- Holds two cable looms clear of a robot's elbow where they swing over from the lower arm.
- Origin on the elbow axis, in the robot's middle plane; x forward, y left, z up.
- Gearbox: upright face at y = 144, with M8 threads at x = 175 and 212, z = 232.
- Cable clamp: hangs below a level surface at z = 204, centred on x = 297, y = 257. It covers 122 mm along x and 40 along y, and has two M4 x 6 screws at x = 244 and 350. Its feet are 2 mm thick.
- The looms pull with about 100 N in any direction when the arm moves fast (estimate).
- The clamp is opened from below when a loom is changed; nobody can hold a nut above it.
- Dust and splashes. 4,000 a year.

An upright face and a level one, 113 mm apart sideways, make an angle bracket. I cut it by laser from 4 mm DC01 and bend it once. At 4,000 a year, with a shape that may change with the looms, a stamping tool isn't worth it.

The thickness comes from the threads. No nut can be held above, so the M4 screws need threads in the sheet itself, and 4 mm gives nearly six turns.

It is also strong enough: 100 N at 113 mm bend the 68 mm wide leg with 11,300 N mm, and 11,300 / (68 × 4² / 6) = 62 MPa. The clamp also sits 103 mm forward of the leg's middle, which adds 10,300 / (68 × 4² / 3) = 28 MPa of twist.

The leg rises from the plate to z = 248 and takes the two M8 screws. Beside the bend the outline steps back 8 mm, so the sheet doesn't tear there. The plate then runs outward and forward to the clamp, with rounded corners, since the looms swing close by. It is tumbled and powder-coated.

CAD program (FreeCAD, mm):

```python
"""Elbow bracket."""

import FreeCAD as App
import Part
from FreeCAD import Vector

CLEAR = {4: 4.5, 5: 5.5, 6: 6.6, 8: 9, 10: 11, 12: 13.5, 16: 17.5, 20: 24}


def block(outline, z, height):
    """Extrudes an outline of corners (x, y) or (x, y, radius)."""
    points = [Vector(p[0], p[1], z) for p in outline]
    solid = Part.Face(Part.makePolygon(points + points[:1])).extrude(Vector(0, 0, height))
    for p in outline:
        if len(p) > 2:
            middle = Vector(p[0], p[1], z + height / 2)
            corner = [e for e in solid.Edges if (e.CenterOfMass - middle).Length < 1e-4]
            solid = solid.makeFillet(p[2], corner)
    return solid


LOOM = 37
TAPPED_T = 4  # sheet that is tapped M4
GEARBOX_HALF = 142

UNDERSIDE = 204
OUTLINE = [(160, 152), (228, 152), (228, 160), (361, 225, 15), (361, 282, 6), (230, 282, 15), (160, 190, 15)]
sheet = block(OUTLINE, UNDERSIDE, TAPPED_T)

# The flange is bent up from the edge a to b; the inner bend radius is one thickness
a, b = Vector(160, 152, UNDERSIDE), Vector(228, 152, UNDERSIDE)
width = b.x - a.x
length = 36
up = Vector(0, 0, TAPPED_T)
pivot = a + Vector(0, 0, 2 * TAPPED_T)
section = Part.Face(Part.makePolygon([a, b, b + up, a + up, a]))
bend = section.revolve(pivot, Vector(-1, 0, 0), 90)

leg = Part.makeBox(width, TAPPED_T, length, pivot - Vector(0, 2 * TAPPED_T, 0))
top = pivot.z + length
leg = leg.makeFillet(3, [e for e in leg.Edges
                         if abs(e.CenterOfMass.z - top) < 1e-4 and abs(e.Length - TAPPED_T) < 1e-4])

bracket = sheet.multiFuse([bend, leg]).removeSplitter()

# Clearance holes for the M8 bolts to the gearbox
inner_face = GEARBOX_HALF + 2 + TAPPED_T
holes = [Part.makeCylinder(CLEAR[8] / 2, TAPPED_T + 1, Vector(x, inner_face + 0.5, 232), Vector(0, -1, 0))
         for x in (175, 212)]

# M4 threads for the saddle of two looms, at the major diameter
reach = 2 * LOOM / 2 + 16
holes += [Part.makeCylinder(4 / 2, TAPPED_T + 1, Vector(297 + x, 257, UNDERSIDE - 0.5))
          for x in (-reach, reach)]

result = bracket.cut(holes)
Part.show(result)
```
